- Clamps the root of a soft finger to a column and backs the finger's first oil pouch.
- Datum: on the root's outer face at mid-width, 9 mm below the lower screw; x outward, z up.
- Root: 30 mm wide, 3 mm thick; below z = 4 it swells outward, to x = 1.6 from z = 3.1 down. Nylon M5 screws (heads 8.5 mm) at z = 9 and 19. Column pegs, 3 mm across, come through at y = ±10, z = 14 and stand 1.5 mm proud; their spacing scatters.
- Pouch: pushes up with about 3 N at x = 16 to 23, from 0.6 to 0.3 mm below z = 0.
- Elastic band: a 2 mm eye, 1 mm thick, hooks on each side at x = 5.5, z = 2.4, its inner face at y = ±14.2. It pulls down with up to 1.3 N.
- An M3 ring terminal on each side feeds a copper strip 2.5 mm wide, which goes down at x = 4.75 (+y) and 10.75 (-y). 7 kV.
- Plugs overhang from z = 38.
- 20 a year.

The pouch pushes far out from the clamp, so the mount is a bracket: 24 mm high at the screws, 28.5 mm deep at the sole, with two side walls and two inner ribs between. Under the 1.2 mm sole a pad 16 mm wide meets the first pouch at its own slope.

PETG is printed solid on the clamping face, so the ribs stand upright. The middle bay is 9.6 mm wide for the 8.5 mm screw heads. One column peg enters a 3.2 mm hole and the other a slot with 0.6 mm more each way, so scatter in their spacing does no harm.

The outer bays hold the terminals. A pad 0.95 mm thick stops each M3 nut from turning, and a 3.5 mm window passes the copper strip. The pad touches the nut's flat, 2.75 mm from the screw's axis. The 3.4 mm hole lets the screw back away 0.2 mm, and the nut's corners reach 3.18 mm, so 0.23 mm still catches; with 0.2 mm of play at the flat, only 0.03 mm would. A thicker pad would push the screw off centre. Headed pegs, 2 mm thick in shallow recesses, keep the band's eyes on.

The model, in FreeCAD:

```python
"""Finger mount. Ribbed wedge that clamps the backbone and backs the first pouch."""

import math
import FreeCAD as App
import Part
from FreeCAD import Vector

PLAY = 0.2
CLEAR = {2: 2.4, 3: 3.4, 5: 5.5}
NUT = {2: (4, 1.6), 3: (5.5, 2.4), 5: (8, 4.7), 6: (10, 3.2)}
FINGER_W = 30
PILOT_PEG_D, PILOT_PEG_H, PILOT_PEG_Y, PILOT_PEG_Z = 3, 1.5, 10, 14  # two pegs pass the backbone and set each mount square to 0.6 degrees
PILOT_SLOT = 0.6  # the mount takes one peg in a hole and the other in a slot, which gives so much each way along the line between them
MOUNT_H = 24
MOUNT_DEPTH = 28.5
MOUNT_TOP = 7
MOUNT_CURVE = (16.5, 11)
MOUNT_BACK, MOUNT_SOLE, MOUNT_SIDE, MOUNT_RIB, MOUNT_MIDDLE = 3, 1.2, 2.5, 1.8, 9.6
HEEL = (7, 4)
THRUST_PAD_W = 16  # the first pouch bears on it
FINGER_SCREW_Z = (9, 19)
TERMINAL_AT = (6.7, 16.7)
PEG_Z, PEG_D, PEG_HEAD_D, PEG_RECESS_D, PEG_RECESS = 2.4, 2, 2.8, 5.4, 1.2
STRIP_W = 2.5
BACKBONE_T = 3
ROOT_FREE = 1.3
POUCHES, POUCH_PITCH = 22, 2.5
ROOT_LEAN, FINGER_BEND = -2.25, 15  # degrees inward while it holds the berry
FILM_T = 0.015
WELD_X = (4, 26.5)
OIL_X, OIL_RAMP = (14, WELD_X[1]), (2.3, 3.3)  # what the electrodes leave open while the berry is held
ZIP_ANGLE = 25
SHOULDER_R = 2
INK_MARGIN = 1  # inside the welds
ELECTRODE_X = (WELD_X[0] + INK_MARGIN, 15.5)
TRACK_GAP = 2  # the two tracks cross every weld and fold side by side, never face to face
OUTER_TRACK = (ELECTRODE_X[0], ELECTRODE_X[0] + STRIP_W)
INNER_TRACK = (OUTER_TRACK[1] + TRACK_GAP, 13.5)
RED_LAND, BLUE_LAND = OUTER_TRACK, (INNER_TRACK[1] - STRIP_W, INNER_TRACK[1])
TAB_HEAD_L = 0.9
BAND_X = 7
BAND_Y = 14.2
BAND_T = 1
FACE_X = BACKBONE_T / 2
POCKET_Y = FINGER_W / 2 - MOUNT_SIDE
TAB_Y = BAND_Y + BAND_T + PLAY
BEND_R = POUCHES * POUCH_PITCH / math.radians(FINGER_BEND)
CROWN_X = (OIL_X[0] + POUCH_PITCH / 2 / math.tan(math.radians(ZIP_ANGLE)) + SHOULDER_R / 2, OIL_X[1] - OIL_RAMP[0])


def station(s):
    """The backbone's cross-section s pouches from the root; z points to the root."""
    root = App.Placement(Vector(0, 0, -ROOT_FREE), App.Rotation(Vector(0, 1, 0), ROOT_LEAN))
    bend = App.Placement(Vector(-BEND_R, 0, 0), App.Rotation(Vector(0, 1, 0), FINGER_BEND * s / POUCHES))
    return root * bend * App.Placement(Vector(BEND_R, 0, 0), App.Rotation())


def side_view(place, x, z=0):
    point = place.multVec(Vector(x, 0, z))
    return point.x, point.z


def prism(points, y0, y1):
    corners = [Vector(x, y0, z) for x, z in points]
    return Part.Face(Part.makePolygon(corners + corners[:1])).extrude(Vector(0, y1 - y0, 0))


MOUNT_PLACE = App.Placement(Vector(FACE_X, 0, 0), App.Rotation())
RED_CONTACT, BLUE_CONTACT = (1, RED_LAND), (-1, BLUE_LAND)  # side and land

rib_y = MOUNT_MIDDLE / 2 + MOUNT_RIB
outline = [Vector(x, -FINGER_W / 2, z) for x, z in (
    (MOUNT_TOP, MOUNT_H), (0, MOUNT_H), (0, HEEL[1]), (HEEL[0], 0), (MOUNT_DEPTH, 0), (MOUNT_DEPTH, MOUNT_SOLE))]
curve = Part.Arc(outline[-1], Vector(MOUNT_CURVE[0], -FINGER_W / 2, MOUNT_CURVE[1]), outline[0]).toShape()
mount = Part.Face(Part.Wire(Part.makePolygon(outline).Edges + [curve])).extrude(Vector(0, FINGER_W, 0))
for y0, y1 in ((-POCKET_Y, -rib_y), (-MOUNT_MIDDLE / 2, MOUNT_MIDDLE / 2), (rib_y, POCKET_Y)):
    mount = mount.cut(prism([(MOUNT_BACK, HEEL[1]), (HEEL[0] + 1, MOUNT_SOLE), (MOUNT_DEPTH, MOUNT_SOLE), (MOUNT_DEPTH, MOUNT_H), (MOUNT_BACK, MOUNT_H)], y0, y1))
(x0, z0), (x1, z1) = (side_view(MOUNT_PLACE.inverse() * station(0), x, FILM_T) for x in CROWN_X)
mount = mount.fuse(prism([(x0, 0), (x0, z0), (x1, z1), (x1 - 2 * z1, 0)], -THRUST_PAD_W / 2, THRUST_PAD_W / 2)).removeSplitter()

# Hole and slot for the column's pegs
pilot_r = (PILOT_PEG_D + PLAY) / 2
pilot_depth = PILOT_PEG_H + 0.3
hole = Part.makeCylinder(pilot_r, pilot_depth, Vector(0, -PILOT_PEG_Y, PILOT_PEG_Z), Vector(1, 0, 0))
left, right = PILOT_PEG_Y - PILOT_SLOT, PILOT_PEG_Y + PILOT_SLOT
low, high = PILOT_PEG_Z - pilot_r, PILOT_PEG_Z + pilot_r
slot = Part.Face(Part.Wire([
    Part.LineSegment(Vector(0, left, low), Vector(0, right, low)).toShape(),
    Part.Arc(Vector(0, right, low), Vector(0, right + pilot_r, PILOT_PEG_Z), Vector(0, right, high)).toShape(),
    Part.LineSegment(Vector(0, right, high), Vector(0, left, high)).toShape(),
    Part.Arc(Vector(0, left, high), Vector(0, left - pilot_r, PILOT_PEG_Z), Vector(0, left, low)).toShape(),
])).extrude(Vector(pilot_depth, 0, 0))
mount = mount.cut(hole).cut(slot)
mouths = [e for e in mount.Edges if abs(e.CenterOfMass.x) < 1e-4 and 5 < abs(e.CenterOfMass.y) < POCKET_Y]
mount = mount.makeChamfer(0.3, mouths)

for z in FINGER_SCREW_Z:
    mount = mount.cut(Part.makeCylinder(CLEAR[5] / 2, MOUNT_BACK, Vector(0, 0, z), Vector(1, 0, 0)))

for side, land in (RED_CONTACT, BLUE_CONTACT):
    out = Vector(0, side, 0)
    mount = mount.cut(Part.makeCylinder(CLEAR[3] / 2, MOUNT_SIDE, Vector(TERMINAL_AT[0], side * POCKET_Y, TERMINAL_AT[1]), out))
    peg_at = Vector(BAND_X - FACE_X, side * (FINGER_W / 2 - PEG_RECESS), PEG_Z)
    mount = mount.cut(Part.makeCylinder(PEG_RECESS_D / 2, PEG_RECESS, peg_at, out))
    neck = TAB_Y - FINGER_W / 2 + PEG_RECESS
    peg = Part.makeCylinder(PEG_D / 2, neck, peg_at, out)
    head = Part.makeCone(PEG_HEAD_D / 2, PEG_D / 2, TAB_HEAD_L, peg_at + out * neck, out)
    mount = mount.fuse(peg.fuse(head))
    # Pad that keeps the terminal's nut from turning; it touches the flat, as the screw's hole already gives play
    pad_w = NUT[3][1] + 2
    pad_y = side * (rib_y + NUT[3][1] / 2 + 1)
    mount = mount.fuse(Part.makeBox(
        TERMINAL_AT[0] - MOUNT_BACK - NUT[3][0] / 2, pad_w, NUT[3][0],
        Vector(MOUNT_BACK, pad_y - pad_w / 2, TERMINAL_AT[1] - NUT[3][0] / 2)))
    # Window for the contact strip
    window_w = POCKET_Y - rib_y
    mount = mount.cut(Part.makeBox(
        STRIP_W + 1, window_w, HEEL[1] + 1,
        Vector(sum(land) / 2 - FACE_X - (STRIP_W + 1) / 2, side * (POCKET_Y + rib_y) / 2 - window_w / 2, 0)))

result = mount.removeSplitter()
Part.show(result)
```
